The stem of a DN350 water valve makes a quarter turn in two bearings. This sleeve carries the upper one in the valve body. Heights are above the pipe axis.

- Stem: 40 mm.
- Bearing: wrapped bush 40 × 44 × 30 mm, from 185 to 215 mm.
- Body: 50 H7 bore with a shoulder at 258 mm and a 54 mm packing box above. A lead-in widens the bore to 52 mm over its top 3.5 mm. From 179 to 184.5 mm the bore is coated and about 50.3 mm wide; below that it flares to its mouth at 177 mm.
- Packing: its seat ring presses on the sleeve at 261 mm.
- Disc: its lug turns just below, up to 172 mm.
- O-rings: 39 × 2.5 mm on the stem, 45 × 3 mm in the coated bore.

The sleeve goes in from above. It must keep water at 10 bar (15 bar in the test) out of the bearing. The shut disc pushes the bush sideways with 48 kN. Range −10 to 80 °C; we need 600 a year.

Bearing load and sealing meet in this one piece. Its nose stands in water, so it is turned from cast bronze tube, CuSn12, which does not rust.

- **Length:** 85 mm from shoulder to tip ends at 173 mm, 1 mm short of the lug.
- **Flange:** 53.7 × 3 mm. It rests on the body's shoulder, and the packing holds it down against the water.
- **Bush seat:** 44 H7, against a step 12 mm from the tip. The bore above is relieved to 44.6 mm, so the bush is pressed only over its own length. It bears with 48,000 / (40 × 30) = 40 MPa.
- **O-ring grooves:** the inner floor is 44 mm across and the outer 45.5 mm, which squeezes both cords by about 20%. Side by side on the same height they would leave (45.5 − 44) / 2 = 0.75 mm of bronze, so they are staggered, at 3.2 and 8.4 mm from the tip.

CAD program (build123d, mm):

```python
"""Upper stem sleeve. The packing holds it down by its flange.

Drawn upside down: z = 0 lies on the body's shoulder, 258 mm above the pipe axis, and z runs down to the tip.
"""

from build123d import *

BOX_FLOOR = 258
STEM_D = 40
BUSH_D, BUSH_L, BUSH_FROM = 44, 30, 185  # ISO 3547, lined with PTFE: plain bronze would be too stiff to turn under pressure
SLEEVE_D, SLEEVE_PLAY, SLEEVE_RELIEF_D, SLEEVE_FLANGE_D, SLEEVE_FLANGE_T = 50, 0.05, 44.6, 53.7, 3
NOSE_D, NOSE_BORE, NOSE_L = 49.7, 40.3, 12  # the nose stands in the coated band of the body's bore
NOSE_GROOVES = ((44, 3.2, 3.3), (45.5, 8.4, 4))
NOSE_Z = BUSH_FROM - NOSE_L
UPPER_SLEEVE_L = BOX_FLOOR - NOSE_Z


def outline(points, plane=Plane.XZ):
    """A closed sketch through (u, v) corners; a third number rounds that corner."""
    with BuildSketch() as sketch:
        with BuildLine():
            Polyline(*[p[:2] for p in points], close=True)
        make_face()
        for u, v, radius in (p for p in points if len(p) == 3):
            fillet(sketch.vertices().sort_by_distance((u, v, 0))[0], radius)
    return plane * sketch.sketch


def rims(part, diameter):
    """The round edges of that diameter."""
    return part.edges().filter_by(GeomType.CIRCLE).filter_by(lambda edge: abs(2 * edge.radius - diameter) < 0.001)


def level(part, *heights):
    """The edges that lie flat at those heights."""
    return part.edges().filter_by(lambda edge: any(all(abs((edge @ t).Z - z) < 0.001 for t in (0, 0.3, 0.6, 1)) for z in heights))


def nose_groove(length, k):
    """Floor radius and both flanks of the inner (0) or outer (1) groove in a sleeve's nose."""
    across, at, width = NOSE_GROOVES[k]
    return across / 2, [length - at + side * width / 2 for side in (-1, 1)]


def plain_sleeve(length):
    """z = 0 under the flange, which stops on a shoulder of the body; the bush is pressed in from that end, up to the nose."""
    seat, flange, nose, bore, relief = (SLEEVE_D - SLEEVE_PLAY) / 2, SLEEVE_FLANGE_D / 2, NOSE_D / 2, NOSE_BORE / 2, SLEEVE_RELIEF_D / 2
    step = length - NOSE_L
    with BuildPart() as sleeve:
        revolve(outline([(relief, -SLEEVE_FLANGE_T), (flange - 0.3, -SLEEVE_FLANGE_T), (flange, 0.3 - SLEEVE_FLANGE_T), (flange, 0), (seat, 0, 0.5),
                         (seat, step - 1), (nose, step), (nose, length), (bore, length), (bore, step),
                         (BUSH_D / 2, step), (BUSH_D / 2, step - BUSH_L - 1), (relief, step - BUSH_L - 2)]), Axis.Z)
        chamfer(level(sleeve, length) + rims(sleeve, SLEEVE_RELIEF_D).sort_by(Axis.Z)[:1], 0.3)
    return sleeve.part


length = UPPER_SLEEVE_L

with BuildPart() as sleeve:
    add(plain_sleeve(length))
    for k, mouth in enumerate((STEM_D / 2, SLEEVE_D / 2)):
        floor, flanks = nose_groove(length, k)
        revolve(outline([*[(floor, z) for z in flanks], *[(mouth, z) for z in flanks[::-1]]]), Axis.Z, mode=Mode.SUBTRACT)

result = sleeve.part
```
